This piece closes the lower end of an air cylinder, carries a fixed steel post on the axis and lets in air through a 1/8-27 NPT fitting from below. Taking the cylinder's lower face as zero and up as positive, the cylinder offers a 39 mm bore to 4.4 mm, then M38x1 to 9.5 mm, in a socket 11 mm deep; the post's shoulder and a 17 mm rod heel both rest at 2.5 mm, a 29 mm piston hub comes down to 3.5 mm, and the post's 8.96 mm foot reaches to −11 mm, with its own O-ring above a dimple at −6.5 mm for an M5 x 12 cone-point screw. It must pass a 45.9 mm nut and hold 836 N of air force and 4.1 N m from the post, in coolant mist; the yearly need is 2,000.

Pilot, thread and post seat must be coaxial, so they are turned in one chucking from 6061-T6 bar. Anodising protects the cap against coolant.

The outside is 45.4 mm, inside the nut. A 38.93 mm pilot centres the cap, and an O-ring groove 2.1 mm wide lies between it and the thread, so the thread needs no sealing. The 30 mm recess clears the piston hub by 0.5 mm all round.

The post's 9 mm seat stops 4.5 mm above the bottom face. That closes it from below, but the M5 hole still opens it to the outside, so the post's O-ring alone holds the air there. With the post in the middle, the NPT port moves 11.4 mm off the axis, which leaves about 2 mm of wall. A 4 mm passage joins it to the recess outside the rod's heel.

The M5 hole enters from the side, 135° round from the port. Its 5.2 mm mouth also takes a pin spanner.

The model, in FreeCAD:

```python
"""End cap, upright as fitted; z = 0 is its bottom face, 16 mm below the cylinder's lower face."""

import math

import FreeCAD as App
import Part
from FreeCAD import Vector

INCH = 25.4
EDGE = 0.3  # broken edges
LEAD_IN = 1.0  # length of the lead-ins that seals pass
LEAD_RISE = 0.5  # their height, about 27 degrees
THREAD_CHAMFER = 0.7
DRILL_POINT = 140  # carbide drills
JIG_POINT = 118  # HSS drills
BODY_D = 45.4
CAP_H = 16.0
SEAM_CHAMFER = 0.15
PILOT_D = 39.0
PILOT_L = 2.2
PILOT_PLAY = 0.07  # before anodising
CAP_THREAD_D = 38.0  # M38x1
SPIGOT_H = 10.5
RECESS_D = 30.0  # takes the piston's hub
RECESS_DEPTH = 8.0
CAP_L = CAP_H + SPIGOT_H
RECESS_Z = CAP_L - RECESS_DEPTH
NPT_D = 10.18  # major diameter at the bottom face, for the gauge's pitch diameter of 9.49
NPT_MINOR = 8.8  # likewise
NPT_TAPER = 1 / 16  # on diameter
NPT_PITCH = INCH / 27
NPT_ROOT = 0.07  # flat at the thread's root
NPT_DRILL = 8.0
NPT_CSK = 10.6
NPT_OFFSET = 11.4
NPT_TURNS = 9  # a fitting is wrench-tight after 7.4
NPT_DEPTH = 12.5
NPT_PASSAGE_D = 4.0
NPT_THREAD_L = NPT_TURNS * NPT_PITCH
NPT_TAPER_FROM = (NPT_CSK - NPT_MINOR) / (2 - NPT_TAPER)
NPT_TAPER_TO = NPT_THREAD_L + NPT_PITCH
STATIC_GROOVE_W = 2.1
STATIC_GROOVE_DEPTH = 1.15  # from the bore that it seals in
POST_SEAT_D = 9.0
POST_SEAT_Z = 4.5  # the seat's floor above the cap's bottom face
SCREW_D = 5
SCREW_Z = 9.5
SCREW_ANGLE = 135
SCREW_MOUTH_D = 5.2  # also takes a 5 mm pin spanner
SCREW_MOUTH_DEPTH = 6.0

X_AXIS, Y_AXIS, Z_AXIS = Vector(1, 0, 0), Vector(0, 1, 0), Vector(0, 0, 1)


def point_length(d, angle=DRILL_POINT):
    """Length of a drill's point."""
    return d / 2 / math.tan(math.radians(angle / 2))


def turned(outline):
    """A turned shape about Z, from its corners as (diameter, z)."""
    points = [Vector(d / 2, 0, z) for d, z in outline]
    section = Part.Face(Part.makePolygon(points + points[:1]))
    return section.revolve(Vector(), Z_AXIS, 360)


def drilled(d, depth, angle=DRILL_POINT):
    """The room of a blind hole, from z = 0 along +Z."""
    return turned([(0, 0), (d, 0), (d, depth), (0, depth + point_length(d, angle))])


def port_turn(z):
    """The room of the turn of the release port's taper thread that starts at z."""
    top = z + NPT_PITCH
    root, over = (NPT_D - NPT_TAPER * top) / 2, (NPT_D - NPT_MINOR) / 2 + 0.02
    half = NPT_ROOT / 2 + over * math.tan(math.radians(30))
    taper = math.atan2(NPT_TAPER, 2)
    # The helix widens from its start, so it runs from the top down, slightly more than a full turn
    path = Part.makeHelix(NPT_PITCH, NPT_PITCH / math.cos(taper), root, math.degrees(taper))
    path.rotate(Vector(), X_AXIS, 180)
    path.translate(Vector(0, 0, top))
    points = [
        Vector(root, 0, top - NPT_ROOT / 2), Vector(root, 0, top + NPT_ROOT / 2),
        Vector(root - over, 0, top + half), Vector(root - over, 0, top - half)]
    profile = Part.makePolygon(points + points[:1])
    turn = path.makePipeShell([profile], True, True)
    # Its lower end lies at +X
    turn.rotate(Vector(), Z_AXIS, 360 / math.cos(taper))
    return turn


pilot, groove_d = PILOT_D - PILOT_PLAY, PILOT_D - 2 * STATIC_GROOVE_DEPTH
groove_z = CAP_H + PILOT_L
screw_mouth = (App.Placement(Vector(), App.Rotation(Z_AXIS, SCREW_ANGLE))
               * App.Placement(Vector(BODY_D / 2, 0, SCREW_Z), App.Rotation(Y_AXIS, -90)))
turns = [port_turn(k * NPT_PITCH) for k in range(NPT_TURNS)]
port = turned([
    (0, 0), (NPT_CSK, 0), *[(NPT_MINOR - NPT_TAPER * z, z) for z in (NPT_TAPER_FROM, NPT_TAPER_TO)],
    (NPT_DRILL, NPT_TAPER_TO), (NPT_DRILL, NPT_DEPTH), (0, NPT_DEPTH + point_length(NPT_DRILL))])
cap = turned([
    (0, 0), (BODY_D - 2 * EDGE, 0), (BODY_D, EDGE), (BODY_D, CAP_H - SEAM_CHAMFER), (BODY_D - 2 * SEAM_CHAMFER, CAP_H),
    (pilot, CAP_H), (pilot, groove_z), (groove_d, groove_z),
    (groove_d, groove_z + STATIC_GROOVE_W), (CAP_THREAD_D, groove_z + STATIC_GROOVE_W),
    (CAP_THREAD_D, CAP_L - THREAD_CHAMFER), (CAP_THREAD_D - 2 * THREAD_CHAMFER, CAP_L), (0, CAP_L)])
# Recess and post seat
cap = cap.cut(turned([
    (0, CAP_L), (RECESS_D + 2 * EDGE, CAP_L), (RECESS_D, CAP_L - EDGE), (RECESS_D, RECESS_Z),
    (POST_SEAT_D + 2 * LEAD_RISE, RECESS_Z), (POST_SEAT_D, RECESS_Z - LEAD_IN), (POST_SEAT_D, POST_SEAT_Z), (0, POST_SEAT_Z)]))
# Release port and its passage
for room in (port, *turns):
    cap = cap.cut(room.translated(Vector(0, -NPT_OFFSET, 0)))
cap = cap.cut(Part.makeCylinder(NPT_PASSAGE_D / 2, CAP_L - NPT_DEPTH, Vector(0, -NPT_OFFSET, NPT_DEPTH)))
# Post screw: its mouth, and its thread through to the seat
cap = cap.cut(drilled(SCREW_MOUTH_D, SCREW_MOUTH_DEPTH, JIG_POINT).transformed(screw_mouth.toMatrix()))
cap = cap.cut(drilled(SCREW_D, BODY_D / 2, JIG_POINT).transformed(screw_mouth.toMatrix()))

result = cap
Part.show(result)
```
